- Closes the gear drive at one corner of a toy quadcopter from below, and meets the ground first there if the 141 g craft tips on landing (1.4 N, plus shock).
- Datum: rotor axis, at the lower rim of the drive's drum. Level ground is 67 mm below.
- The drum is 16.8 mm in inside radius, centred 3.2 mm inboard. Ribs in it offer a seat 0.2 mm above the rim.
- Two bosses for 1.4 mm screws stand 3.2 mm inboard, 14 mm to either side. The gear carrier's 0.9 mm ears lie between them and this part.
- Gear wheel: 18.4 mm across, 4.2 to 6.2 mm below datum. The rotor shaft's 3 mm head ends at 6.8 mm, and must not drop over 0.5 mm when the propeller is off.
- Motor shaft: 10.5 mm inboard, ends 7 mm below.
- The motor sheds about 0.85 W and needs air from below.
- 480,000 a year.

Cover and bumper can be one piece, since both hang from the same two screws. I mould it in PP, which bends under a knock and springs back.

The upper end is a cup with 0.7 mm walls, drawn as a teardrop round wheel and pinion. It clears the wheel by 2 mm all round and by 1.5 mm below, and the motor shaft's end by 0.7 mm. A flange of 16.65 mm radius fits the drum and bears on its ribs. A small pip in the cup's floor stops 0.35 mm short of the shaft's head, so the shaft can't fall with its propeller off. Six holes of 5.2 mm let air in.

Below the cup a U-shaped band on three struts reaches 37 mm under the rim, so it touches early in a tilt yet stays 30 mm off level ground. It is open inboard, which saves material. Its wall thins from 1.3 mm at the cup to 0.7 mm at the foot, where the load's lever is shortest. The two windows lie at right angles, each drawn by its own slide.

CAD program (build123d, mm):

```python
"""Cage foot. The rotor axis is z, and heights count from level ground, so the brief's datum lies at z = 67.
Inboard is -x until the last step, which turns the part by 45 degrees; then it lies midway between -x and -y."""

import math
from build123d import *

SKIN = 0.7  # upper shell
THIN = 0.7  # lower shell and cages
DRAFT = 1
CORNERS = [(1, -1), (1, 1), (-1, 1), (-1, -1)]
CLEAR_D = 1.6
RIM = 67
DRUM_R = 17.5
DRUM_X = -3.2
EAR_Y = 14  # screws of cage and carrier, on the drum's cross axis
MODULE = 0.3
PINION_TEETH = 10
WHEEL_TEETH = 60
CENTRES = MODULE * (PINION_TEETH + WHEEL_TEETH) / 2
FLANGE_TOP = RIM + 0.2
EAR_PAD = 1.2
CUP_Z, CAGE_Z, CAGE_EDGE = 58.6, 30, 0.5
CAGE = [(FLANGE_TOP, 12.4, 8.3), (CUP_Z, 11.8, 5.4), (CAGE_Z, 11.5, 4.6)]
CAGE_HOLLOW = [(CUP_Z, 10.52, 4), (CAGE_Z - 1, 10.79, 4.3)]
CUP_VENT_R, CUP_VENT_D = 6.4, 5.2  # air for the motor
PIP_D, PIP_TOP = 1.6, 59.85  # holds the shaft up while its propeller is off
CAGE_BACK = [(1, CAGE_Z), (-2.5, 43), (-8, 53), (-14.5, CUP_Z)]  # inboard edge of the side struts
WINDOW_TURN = 45
CAGE_WINDOW = [(-5.7, 37), (5.3, 37), (9.1, 56.5), (-6.1, 56.5)]  # across, height
EARS = [(DRUM_X, s * EAR_Y) for s in (1, -1)]


def pin(x, y, z, d, to):
    return Solid.make_cylinder(d / 2, abs(to - z), Plane((x, y, z), z_dir=(0, 0, to - z)))


def rounded(points, radius):
    """A closed outline through the points, with round corners."""
    face = Face(Wire.make_polygon(points))
    return face.fillet_2d(radius, face.vertices()).outer_wire()


def wedge(x, y, z, w, l, to, draft=DRAFT, radius=0.0):
    """A rib or pocket that is w by l at height z, and widens by its draft toward the height to."""
    def outline(height, more):
        corners = [(x + sx * (w / 2 + more), y + sy * (l / 2 + more), height) for sx, sy in CORNERS]
        return rounded(corners, radius + more) if radius else Wire.make_polygon(corners)
    return Solid.make_loft([outline(z, 0), outline(to, abs(to - z) * math.tan(math.radians(draft)))], ruled=True)


def teardrop(z, big, small):
    """The outline round a circle on the shaft and a smaller one on the motor."""
    cos = (small - big) / CENTRES
    a, b = ([Vector(x + r * cos, s * r * math.sqrt(1 - cos * cos), z) for s in (1, -1)] for x, r in ((0, big), (-CENTRES, small)))
    return Wire([Edge.make_three_point_arc(a[1], (big, 0, z), a[0]), Edge.make_line(a[0], b[0]),
                 Edge.make_three_point_arc(b[0], (-CENTRES - small, 0, z), b[1]), Edge.make_line(b[1], a[1])])


def cage_hollow():
    return Solid.make_loft([teardrop(*row) for row in CAGE_HOLLOW], ruled=True)


def cage_cup(wall):
    (top, big_top, small_top), (low, big, small) = CAGE[:2]
    return Solid.make_loft([teardrop(top, big_top - wall, small_top - wall), teardrop(low + wall, big - wall, small - 0.7 * wall)], ruled=True)


def cage_windows(reach=14):
    """The two windows, each widening outward."""
    middle = Vector(0, *(sum(v) / 4 for v in zip(*CAGE_WINDOW)))
    at = lambda x: rounded([middle + (Vector(0, y, z) - middle) * (1 + 0.007 * (x - 11)) + Vector(x, 0, 0) for y, z in CAGE_WINDOW], 1.2)
    window = (Solid.make_loft([at(4), at(reach)], ruled=True).rotate(Axis.Z, WINDOW_TURN) - cage_hollow()).solids().sort_by(SortBy.VOLUME)[-1]
    return [window, window.mirror(Plane.XZ)]


with BuildPart() as cage:
    add(Solid.make_loft([teardrop(*row) for row in CAGE], ruled=True))
    fillet(cage.edges().group_by(Axis.Z)[0], CAGE_EDGE)
    add(pin(DRUM_X, 0, FLANGE_TOP, 2 * (DRUM_R - SKIN - 0.15), FLANGE_TOP - THIN))
    add([wedge(x, y - math.copysign(0.8, y), FLANGE_TOP - EAR_PAD, 6, 5.2, FLANGE_TOP - 0.3, 3, 2) for x, y in EARS])
    add([cage_cup(THIN), cage_hollow()], mode=Mode.SUBTRACT)
    add(pin(0, 0, CUP_Z + 0.3, PIP_D, PIP_TOP))
    add([Rot(0, 0, turn) * pin(CUP_VENT_R, 0, CUP_Z - 0.1, CUP_VENT_D, CUP_Z + 1) for turn in range(30, 360, 60)], mode=Mode.SUBTRACT)
    with BuildSketch(Plane.XZ):
        with BuildLine():
            Spline(*CAGE_BACK)
            Polyline(CAGE_BACK[-1], (-20, CUP_Z), (-20, CAGE_Z - 1), (CAGE_BACK[0][0], CAGE_Z - 1), CAGE_BACK[0])
        make_face()
    extrude(amount=DRUM_R, both=True, mode=Mode.SUBTRACT)
    add(cage_windows(), mode=Mode.SUBTRACT)
    add([pin(x, y, FLANGE_TOP, CLEAR_D, FLANGE_TOP - 2) for x, y in EARS], mode=Mode.SUBTRACT)
with BuildPart() as square:  # its windows face +x and +y
    add(cage.part, rotation=(0, 0, WINDOW_TURN))

result = square.part
```
